The front column of a cleaning machine is a black polyethylene moulding. People in dim aisles should notice it coming, so a bright accent goes into a pocket in its nose.

- The pocket is flat, 243 mm long and 12 mm wide over its round ends, and 2 mm deep. Its floor may not be pierced.
- The accent must fill the pocket without a visible gap and be seen at an angle as well as from straight ahead.
- It is wiped with detergent and works between 5 and 40 °C.
- It must stay in when a cloth or a fingernail catches it.
- 500 a year.

A coloured sheet cut to the pocket's outline needs no tool, which suits 500 pieces a year. I laser-cut it from turquoise cast acrylic: the colour goes right through, and the laser leaves a clean edge.

At 3 mm thick it stands 1 mm out of the 2 mm pocket, so its edge shows at an angle too. The outline is 0.04 mm larger than the pocket all round. It is pressed in and leaves no gap at 20 °C; bonding tape for polyethylene on its back does the lasting work.

The weak point is cold. Polyethylene shrinks more than acrylic, and over 20 K of cooling the pocket closes on the strip by roughly 0.3 to 0.4 mm along its length. A cold test has to show that the strip stays flat.

Warmth does the reverse. At 40 °C the pocket has outgrown the strip by the same 0.3 to 0.4 mm, and the strip's 0.08 mm of extra length makes up only part of it. That leaves a hairline of 0.11 to 0.16 mm at each end. From a metre away the eye resolves about 0.3 mm, and the hairline is black beside a black shell, so it doesn't show as a gap. I leave the strip's length as it is: a longer one would be squeezed harder in the cold.

CAD program (CadQuery, mm):

```python
"""Nose strip."""

import cadquery as cq

STRIP_W = 12
STRIP_T = 3
NOSE_STRIP = 243


def inlay(length, width):
    # Acrylic, pressed into a flame-treated pocket; the bonding tape for polyethylene on its back isn't drawn
    return cq.Workplane("XY").slot2D(length + 2 * 0.04, width + 2 * 0.04).extrude(STRIP_T)


def make_nose_strip():
    return inlay(NOSE_STRIP, STRIP_W)


result = make_nose_strip()
```
